Two half covers of a robot's head meet in a seam over the crown, 1 mm wide, with circuit boards right below. Both have an inside radius of 178 mm about a centre 897 mm above the floor. A piece behind the seam must keep spilt drinks out: it is bonded into the front half, and the rear half has to slide over it from behind and come off again for service. It bears no load, but it must follow the dome from one side to the other. We make 300 robots a year.

The seam runs along a half circle, so a flat ABS strip bent to one radius follows it; a doubly curved piece would need a mould. A guillotine cuts it, as a laser would leave a bead of melt on the edges and toxic fumes in the air. It is bent warm, 1 mm thick and 18 mm wide, so about 8.5 mm lies under each cover.

Across its width the strip is straight while the dome is round, so only its edges touch. At 9 mm from the seam the dome's inside has a radius of √(178² − 9²) = 177.77 mm. The strip's outside is 177.72 mm, which leaves 0.05 mm at a square edge and 0.28 mm in the middle: thin enough for glue on the front half. On the rear half such an edge isn't sure to slide free: formed covers vary by some tenths of a millimetre, so the cover can catch on it. The strip therefore has a 0.5 mm chamfer along its outer rear edge, planed on while it is still flat. The cover's front edge arrives at a radius of 178 mm, and can sit 0.78 mm too low before it catches, against 0.28 mm with a square edge. The cover rides up on the chamfer, and the thin lip gives way where the two touch.

It spans 86° to each side of the top, about 532 mm in length, and ends some 12 mm above the dome's centre.

The model, in FreeCAD:

```python
"""Crown strip, drawn lying down: the origin is the dome's centre, the crown is at -y and the rear at +z."""

import math
import FreeCAD as App
import Part
from FreeCAD import Vector

WALL = 3
HEAD_R = 181
GLUE = 0.1

LAP_T = 1
LAP_W = 18
LAP_LEAD = 0.5  # chamfer that leads the rear cover over the strip
CROWN_HALF = 86


def ring_sector(r0, r1, half, z, height):
    """A piece of a ring, its middle at -y."""
    base = Vector(0, 0, z)
    sector = Part.makeCylinder(r1, height, base, Vector(0, 0, 1), 2 * half)
    sector.rotate(Vector(0, 0, 0), Vector(0, 0, 1), -90 - half)
    return sector.cut(Part.makeCylinder(r0, height, base))


def lap_r(outside):
    """Where the edges of a flat lap strip meet a cover of that outside radius."""
    return round(math.sqrt((outside - WALL) ** 2 - (LAP_W / 2) ** 2) - GLUE / 2, 2)


strip = ring_sector(lap_r(HEAD_R) - LAP_T, lap_r(HEAD_R), CROWN_HALF, -LAP_W / 2, LAP_W)
rear_edges = [e for e in strip.Edges if abs(e.CenterOfMass.z - LAP_W / 2) < 0.001]
outer_edge = max(rear_edges, key=lambda e: e.Length)
result = strip.makeChamfer(LAP_LEAD, [outer_edge])  # the outer rear edge

Part.show(result)
```
